In a robot's wrist a short shaft takes the drive from a belt pulley outside to a mitre gear in the greased room inside, at about 2800 rpm and up to 2.1 N m. Along its axis from the wrist's centre come the gear, with an 8 mm bore from 12 to 30 mm and an M4 set screw at 24 mm; two bearings of 12 x 24 x 6 mm at 32 to 38 and 49 to 55 mm, with a loose seal sleeve of 12 mm bore between them; and the pulley, with a 10 mm bore from 55 to 75.5 mm, a keyway for a 3 x 3 x 16 key and a cap held by an M4 x 10 screw. The shaft is fitted from the gear's end, and 400 are needed a year.

Every piece on this shaft has its place, so the shaft is a row of steps that lets one end screw clamp all but the gear. I turn it from C45 and finish the seats to size.

- A 15 mm collar from 30 to 32 mm is the stop. The screw pulls pulley, bearing, sleeve and bearing against it.
- The 12 mm seat ends at 54.7 mm, 0.3 short of the bearing's face, so the pulley presses on the bearing and not on the step.
- The 10 mm end stops at 75 mm, 0.5 inside the pulley, so the cap clamps the pulley.
- The gear's end is 8 mm with a flat for the set screw. At 2.1 N m a full 8 mm section sees only 21 MPa.

The key's seat is 1.8 mm deep. The M4 thread runs 10 mm in beneath it, with 1.2 mm of steel left between the two; that is the shaft's thinnest place.

CAD program (FreeCAD, mm):

```python
"""Cross shaft."""

import FreeCAD as App
import Part
from FreeCAD import Vector
import math

LEAD = 0.5
UP = Vector(0, 0, 1)
AHEAD = Vector(1, 0, 0)

KEYWAY = {10: (3, 1.4), 14: (5, 2.3), 19: (6, 2.8), 22: (6, 2.8)}  # DIN 6885 by shaft: width, depth in the hub
PULLEY_FACE = 11
BELT_PLANE = 20
BAY_SEAT = 50
J5_SHAFT = 10
J5_BEARING = (60, 78, 10)
J5_BEARING_Y = -45
CROSS_BEARING = (12, 24, 6)
TRUNNION_NOSE = 32
CROSS_COLLAR = 15
TRUNNION_END = J5_BEARING[2] - J5_BEARING_Y
MITRE_FRONT = 11
MITRE_BACK = 30
MITRE_BORE = 8
SET_SCREW_Z, SHAFT_FLAT = 24, 3.5


def sleeve(outside, inside):
    """The half section of a turned piece from steps (diameter, from, to) that rise in z, with a lead-in on each outer corner whose two faces are both longer than 2.5 LEAD; the end of the 12 mm seat, over a step of 1 mm, has none."""
    corners = [(d / 2, z) for d, *ends in outside for z in ends] + [(d / 2, z) for d, *ends in inside[::-1] for z in ends[::-1]]
    points = []
    for a, b, c in zip([corners[-1], *corners], corners, [*corners[1:], corners[0]]):
        sharp = (b[0] - a[0]) * (c[1] - b[1]) > (b[1] - a[1]) * (c[0] - b[0]) and b[0] > 0 and min(math.dist(a, b), math.dist(b, c)) > 2.5 * LEAD
        points += [tuple(u + (v - u) * LEAD / math.dist(b, end) for u, v in zip(b, end)) for end in (a, c)] if sharp else [b]
    return points


def turn(profile):
    """Revolves corners (radius, z) about z."""
    points = [Vector(r, 0, z) for r, z in profile]
    return Part.Face(Part.makePolygon(points + points[:1])).revolve(Vector(0, 0, 0), UP, 360)


def key_outline(shaft, z0, z1):
    """A DIN 6885 A key on the +x side, from the floor of its seat."""
    width, depth = KEYWAY[shaft]
    x, r = shaft / 2 + depth - 0.2 - width, width / 2
    a, b = Vector(x, -r, z0 + r), Vector(x, r, z0 + r)
    c, d = Vector(x, r, z1 - r), Vector(x, -r, z1 - r)
    return Part.Face(Part.Wire([
        Part.Arc(a, Vector(x, 0, z0), b).toShape(),
        Part.LineSegment(b, c).toShape(),
        Part.Arc(c, Vector(x, 0, z1), d).toShape(),
        Part.LineSegment(d, a).toShape(),
    ]))


SHAFT_END = BAY_SEAT + BELT_PLANE + PULLEY_FACE / 2 - 0.5  # from the wrist's middle
CROSS_KEY = (SHAFT_END - 17.5, SHAFT_END - 1.5)
CROSS_OUTSIDE = [(MITRE_BORE - 0.02, MITRE_FRONT + 1, MITRE_BACK), (CROSS_COLLAR, MITRE_BACK, TRUNNION_NOSE), (CROSS_BEARING[0], TRUNNION_NOSE, TRUNNION_END - 0.3), (J5_SHAFT - 0.02, TRUNNION_END - 0.3, SHAFT_END)]
CAP_SCREW = 4
END_THREAD_L = 10
FLAT_SPAN = (SET_SCREW_Z - 3.5, SET_SCREW_Z + 3.5)


def shaft_flat(z):
    return Part.makeBox(MITRE_BORE - SHAFT_FLAT, 2 * MITRE_BORE, FLAT_SPAN[1] - FLAT_SPAN[0], Vector(SHAFT_FLAT, -MITRE_BORE, z + FLAT_SPAN[0]))


shaft = turn(sleeve(CROSS_OUTSIDE, [(0, CROSS_OUTSIDE[0][1], SHAFT_END)]))
shaft = shaft.cut(shaft_flat(0))
shaft = shaft.cut(key_outline(J5_SHAFT, *CROSS_KEY).extrude(AHEAD * J5_SHAFT))
shaft = shaft.cut(Part.makeCylinder(CAP_SCREW / 2, END_THREAD_L, Vector(0, 0, SHAFT_END - END_THREAD_L)))

result = shaft
Part.show(result)
```
